- Back and both sides of a wall-hung boiler, 390 wide and 600 high. 20,000 a year.
- Datum: lower left rear corner. The front plane lies 248 forward.
- Carries 300 N through a strip welded on the back, 300 wide, centred, from 520 to 550 up. A 4.8 mm wall screw holds the back at 195 across, 85 up.
- Top, partition and chamber floor are spot welded inside.
- Front plane, No. 8 tapping screws. Chamber cover: 9 across, at 155, 290, 425 and 560 up. Front panel: 9 and 381 across, 53 up. The control panel lies behind this plane; its screws pass through at 9 and 381 across, 30 up.
- A 1 mm bottom panel fits flush underneath, with screws at 195 and 340 across, 12 forward. Its 15 mm side flanges run out past the front plane.
- Mains cord: 12 mm grommet at 170 across, 25 forward.
- Kitchen air; visible sides.

One sheet folded into a U gives the back and both sides without a visible seam. I use 1 mm DC01 steel, blanked and pierced in one stroke, folded on the brake, and powder coated after the other panels are welded in.

The front edges turn inward as 16 mm flanges. They stiffen the sides and take the front screws: 3.2 mm pilots where a screw bites, 4.5 mm where it passes through to the control panel. The lowest 16 mm of these flanges is cut away, so the bottom panel's side flanges can run forward.

At the back a flange 20 mm deep turns in along the bottom. It sits 1 mm up, so the bottom panel lies flush beneath it. A tongue 36 mm wide reaches on to 39 mm and carries the cord's hole. The hole for the wall screw is 5.5 mm.

The model, in OpenSCAD:

```openscad
// Case. Back and both sides.

$fn = 96;

WIDTH = 390;
DEPTH = 270;
HEIGHT = 600;
SHEET = 1;  // thickness of the sheet. The inside radius of a bend is one thickness
PLATE = 1.5;  // only sets how deep the holes are cut
EDGE = 2 * SHEET;  // outside radius of a panel's bends
LAP = 16;  // width of flanges
FRONT_DEPTH = 22;
FACE = FRONT_DEPTH - DEPTH;  // y of the case's front flanges
CLEAR = 4.5;  // holes for No. 8 tapping screws
PILOT = 3.2;
eps = 0.01;

SEAL_PILOTS = [for (z = [155:135:560]) [9, z]];
FASCIA_SCREWS = [for (x = [9, WIDTH - 9]) [x, 30]];
FRONT_SCREWS = [for (x = [9, WIDTH - 9]) [x, 53]];
BOTTOM_SCREWS = [[WIDTH / 2, -12], [WIDTH - 50, -12]];
KEEPER = [WIDTH / 2, 85];
CORD_GROMMET = [170, -25];

module block(x, y, z) {
    translate([x[0], y[0], z[0]])
        cube([x[1] - x[0], y[1] - y[0], z[1] - z[0]]);
}

// Plan of the case, with bends of radius r
module outline(r) {
    offset(r = r)
        translate([EDGE, FACE + EDGE])
            square([WIDTH - 2 * EDGE, -FACE - 2 * EDGE]);
}

// Back, sides and front flanges
module shell() {
    difference() {
        linear_extrude(HEIGHT)
            difference() {
                outline(EDGE);
                outline(SHEET);
                translate([LAP, FACE - 1])
                    square([WIDTH - 2 * LAP, EDGE + 1]);
            }
        block([-eps, WIDTH + eps], [FACE - eps, FACE + EDGE], [-eps, LAP]);
        block([-eps, WIDTH + eps], [-EDGE, eps], [-eps, SHEET + EDGE]);
    }
}

// Side view of the bottom bend, with radius r
module bend(r) {
    translate([-EDGE, SHEET + EDGE])
        offset(r = r)
            translate([-2 * LAP, 0])
                square(2 * LAP);
}

// Bottom flange, with a tab for the cord's grommet
module flange() {
    translate([40, 0, 0])
        rotate([90, 0, 90])
            linear_extrude(WIDTH - 80)
                intersection() {
                    translate([-20, SHEET])
                        square([20, LAP - SHEET]);
                    difference() {
                        bend(EDGE);
                        bend(SHEET);
                    }
                }
    x = CORD_GROMMET[0];
    y = CORD_GROMMET[1];
    block([x - 18, x + 18], [y - 14, y + 10], [SHEET, EDGE]);
}

// Holes towards the back, from the plane at y; points are [x, z]
module upright_holes(points, d, y) {
    for (p = points)
        translate([p[0], y - eps, p[1]])
            rotate([-90, 0, 0])
                cylinder(d = d, h = 2 * PLATE + eps);
}

// Holes down through the bottom flange; points are [x, y]
module bottom_holes(points, d) {
    for (p = points)
        translate([p[0], p[1], EDGE - 2 * PLATE])
            cylinder(d = d, h = 2 * PLATE + eps);
}

difference() {
    union() {
        shell();
        flange();
    }

    // Holes
    upright_holes(concat(SEAL_PILOTS, FRONT_SCREWS), PILOT, FACE);
    upright_holes(FASCIA_SCREWS, CLEAR, FACE);
    bottom_holes(BOTTOM_SCREWS, PILOT);
    bottom_holes([CORD_GROMMET], 12);
    upright_holes([KEEPER], 5.5, -SHEET);
}
```
